This pin joins two links of a folding linkage at its elbow.

One link ends in a fork, 32 mm wide over its two 7 mm cheeks, with 10 mm reamed holes. The other ends in a 15.8 mm tongue between the cheeks, with flanged polymer bushes for a 10 mm pin. The tongue swings through 60 degrees. An M4 set screw in the rear cheek bears on the pin, so that it stays still in the fork and all the wear goes to the bushes.

With the linkage folded and at rest the tongue presses on the pin with 170 N. If the load is ever dropped, the blow is many times that, and the pin must not be what bends. It has to come out for service without force. No grease, outdoor air. 200 a year.

At rest the pin is barely loaded. The tongue's 170 N between the cheeks gives 85 × (12.5 − 3.95) = 0.73 N·m, or about 7.5 MPa in a 10 mm pin. The margin is for the dropped load, and it is cheap: quenched and tempered 42CrMo4 bar costs little more in a part this small. The harder surface also stands up to the set screw's point.

It is turned in one piece and coated with zinc flake. The shank is 9.96 mm, so it slides out of its reamed holes. A 14 × 2 mm head stops it at one cheek. At the other, an 8 mm groove takes a spring clip. The length between head and groove is 32.1 mm, and the 1 mm clip sits in a 1.1 mm groove, which together gives the fork 0.2 mm of play. A 2 mm tail beyond the groove backs up the clip.

The part in CadQuery (millimetres):

```python
"""Elbow pin."""

import cadquery as cq

CLIP = {5: (11, 0.7), 8: (16, 1)}  # DIN 6799, by groove
lead_in = 0.5
pin_play, slip = 0.04, 0.1
pin_d = 10
pin_head_d = 14
pin_head_t = 2
pin_tail = 2
knuckle_w = 32

d = pin_d
grip = knuckle_w + slip
groove = 8
head_d = pin_head_d
head_t = pin_head_t
play = pin_play

shank, clip_end = d - play, grip + CLIP[groove][1] + slip
pin = (
    cq.Workplane("XY", origin=(0, 0, -head_t))
    .circle(head_d / 2)
    .extrude(head_t)
    .faces(">Z")
    .workplane()
    .circle(shank / 2)
    .extrude(grip)
    .faces(">Z")
    .workplane()
    .circle(groove / 2)
    .extrude(clip_end - grip)
    .faces(">Z")
    .workplane()
    .circle(shank / 2)
    .extrude(pin_tail)
    .faces("<Z or >Z")
    .edges()
    .chamfer(lead_in)
)

result = pin
```
